The left wall of a gas grill's firebox. Here y runs to the rear from the middle, and z up from the firebox's top edge.

- It closes the end from z −188 to 0, y ±233, and above that fills the space under the shut lid's edge, which climbs from (−162, 3) to (26, 120).
- It stands on a beam with two tabs: M6 at (±175, −174).
- A side table hangs on M6 screws at (±219, −20) and (±219, −70), into threaded plates welded inside; up to 360 N each.
- 3.2 mm rivets hold inner parts at (±188, −96 and −112), (70 and 120, −38), (−130 and 150, −161.5), (±45 and ±135, −146).
- Front and rear walls are riveted to its edges at z −25 and −150, 8.5 mm in from the outer face.
- Lid bumpers need 4.5 mm holes on top at y ±221.
- A spit with 20 mm bearings lies at (14, 99).
- A match must reach the burner at (0, −120).
- Flame heat and fat; 20,000 a year.

The walls and bumpers need an edge to sit on, and that edge has to follow the peak under the lid. Folding cannot carry a rim round the hollow corners at the peak's feet, but drawing can. The side is therefore a drawn pan of 1 mm DC01 steel with a 14 mm rim turned inwards, trimmed, pierced and enamelled against heat and fat.

Enamel adds 0.25 mm to each surface. The table's holes are pierced at 7.1 mm to end at 6.6, and the rivet holes at 3.9 mm to end at 3.4. The bumpers' holes are pierced at 5.0 mm to end at 4.5; pierced at 4.5 mm they would end at 4.0, too tight by 0.5 mm. The two mounting holes are 8.7 mm, for M6 nuts that are pressed in before enamelling: afterwards the holes would be 8.2 mm, and the enamel would chip. The wet enamel is brushed out of the threads before firing.

A 24 mm notch, open at the top, takes the spit's bearing. A triangle sunk 2.5 mm stiffens the flat peak, which also has two 8 mm holes. A 32 mm hole level with the burners lets a match in.

CAD program (CadQuery, mm):

```python
"""Left side: x runs to the front (the brief's -y), y up (the brief's z) and z outward from the outer face.

It is drawn as the right side, with x to the rear, and mirrored at the end.
"""

from math import cos, radians, sin
import cadquery as cq

WIDTH = 1390
HALF_W, HALF_D = 338, 234  # cart and firebox
CART_Z = 727
DECK_Z = 915
T = 0.8
T_FRAME = 1.0
M6_HOLE = 6.6
RIVET_HOLE = 3.4
M6_CLINCH = 8.7
ENAMEL_T = 0.25
FIRED_RIVET_HOLE, FIRED_M6_HOLE = (d + 2 * ENAMEL_T for d in (RIVET_HOLE, M6_HOLE))  # holes that the enamel narrows
TAB_Y = 175
TAB_Z = 14
BOX_H, RIM, RIM_R = DECK_Z - CART_Z, 14, 3
RIM_X = HALF_W - 8.5
RIM_Y = HALF_D - T
PEAK, PEAK_FEET, NOTCH, NOTCH_R = (30, 120), (-162, 112), (14, 99), 12
PEAK_HOLES, PEAK_HOLE_D = [(-3, 16), (39, 16)], 8
EMBOSS, EMBOSS_DEPTH = [(-127, 4), (93, 4), (27, 100)], 2.5
WALL_RIVETS = (-25, -150)
FOOT_RIVETS = [(70, -38), (120, -38)]
LINER_RIVET_Y, LINER_RIVETS = 188, (-96, -112)
BUMPER_Y = 221
BUMPER_HOLE = 4.5
FIRED_BUMPER_HOLE = BUMPER_HOLE + 2 * ENAMEL_T  # the enamel narrows it too
RAIL_Y = 10
RAIL_RIVET_Y = 140
RAIL_RIVET_Z = -161.5
SHED_RIVETS = [(y, -146) for y in (-135, -45, 45, 135)]
SLOPE_Z = -49
SLOPE_L = 115
TILT = 30
CHIN_Z = SLOPE_Z - SLOPE_L * cos(radians(TILT))
OUTLET_Z = -42
BURNER_Z = (SLOPE_Z + CHIN_Z) / 2 + (OUTLET_Z - T) * sin(radians(TILT))  # the burners' height: square in from the middle of the control panel's sloping face
MATCH_HOLE = 32
KEY_Y = 219
KEY_Z = -20
LOCK_Z = -70
BOTH = (1, -1)
MOUNT_SPOTS, KEY_SPOTS, LOCK_SPOTS = ([(y, z), (-y, z)] for y, z in ((TAB_Y, TAB_Z - BOX_H), (KEY_Y, KEY_Z), (KEY_Y, LOCK_Z)))
RAIL_SPOTS = [(RAIL_Y + s * RAIL_RIVET_Y, RAIL_RIVET_Z) for s in BOTH]
LINER_SPOTS = [(s * LINER_RIVET_Y, z) for s in BOTH for z in LINER_RIVETS]
SIDE_HOLES = [(M6_CLINCH, MOUNT_SPOTS), (FIRED_M6_HOLE, KEY_SPOTS + LOCK_SPOTS), (FIRED_RIVET_HOLE, RAIL_SPOTS + SHED_RIVETS + LINER_SPOTS + FOOT_RIVETS),
              (PEAK_HOLE_D, PEAK_HOLES), (MATCH_HOLE, [(0, BURNER_Z)])]


def holes(plane, d, spots, depth=2 * WIDTH):
    """Cutter for round holes, square to plane."""
    return cq.Workplane(plane).pushPoints(spots).circle(d / 2).extrude(depth / 2, both=True)


def pan(outline, depth, inset):
    """The outside of a drawn pan, or with inset its inside: the flat face on top, the rim toward -z."""
    if inset:
        outline = outline.offset2D(-inset)[0].translate(cq.Vector(0, 0, -inset))
    return (
        cq.Workplane("XY")
        .add(outline)
        .toPending()
        .extrude(inset - depth)
        .faces(">Z")
        .edges()
        .fillet(RIM_R - inset)
    )


def side_outline():
    points = [(-RIM_Y, -BOX_H), (RIM_Y, -BOX_H), (RIM_Y, 0), (PEAK_FEET[1], 0), PEAK, (PEAK_FEET[0], 0), (-RIM_Y, 0)]
    outline = (
        cq.Sketch()
        .polygon([*points, points[0]])
        .vertices(cq.selectors.NearestToPointSelector((PEAK_FEET[1], 0, 0)))
        .fillet(64)
        .reset()
        .vertices(cq.selectors.NearestToPointSelector((PEAK_FEET[0], 0, 0)))
        .fillet(40)
        .reset()
        .vertices("<X or >X or >Y")
        .fillet(6)
        .reset()
    )
    return outline.faces().val().outerWire()


def side_form(depth, inset=0):
    panel = (
        cq.Sketch()
        .polygon([*EMBOSS, EMBOSS[0]])
        .push([NOTCH])
        .circle(NOTCH_R + 15, mode="s")
        .reset()
        .vertices()
        .fillet(5)
        .reset()
    )
    edge = panel.faces().val().outerWire()
    sections = [
        edge.offset2D(inset / 2 - smaller)[0].translate(cq.Vector(0, 0, -z - inset))
        for z, smaller in ((0, 0.01), (EMBOSS_DEPTH, 2))
    ]
    sunk = cq.Solid.makeLoft(sections, True)  # the sunk triangle in the peak
    return pan(side_outline(), depth, inset).cut(cq.Workplane(obj=sunk))


def make_right_side():
    side = side_form(RIM).cut(side_form(RIM + 1, T_FRAME))
    notch = (  # notch for a spit
        cq.Workplane("XY")
        .center(NOTCH[0], NOTCH[1] + 20)
        .slot2D(40 + 2 * NOTCH_R, 2 * NOTCH_R, 90)
        .extrude(-RIM)
    )
    side = side.cut(notch)
    for d, spots in SIDE_HOLES:
        side = side.cut(holes("XY", d, spots))
    side = side.cut(holes("YZ", FIRED_RIVET_HOLE, [(y, RIM_X - HALF_W) for y in WALL_RIVETS]))
    return side.cut(holes("XZ", FIRED_BUMPER_HOLE, [(s * BUMPER_Y, RIM_X - HALF_W) for s in BOTH], 6))


result = make_right_side().mirror("YZ")
```
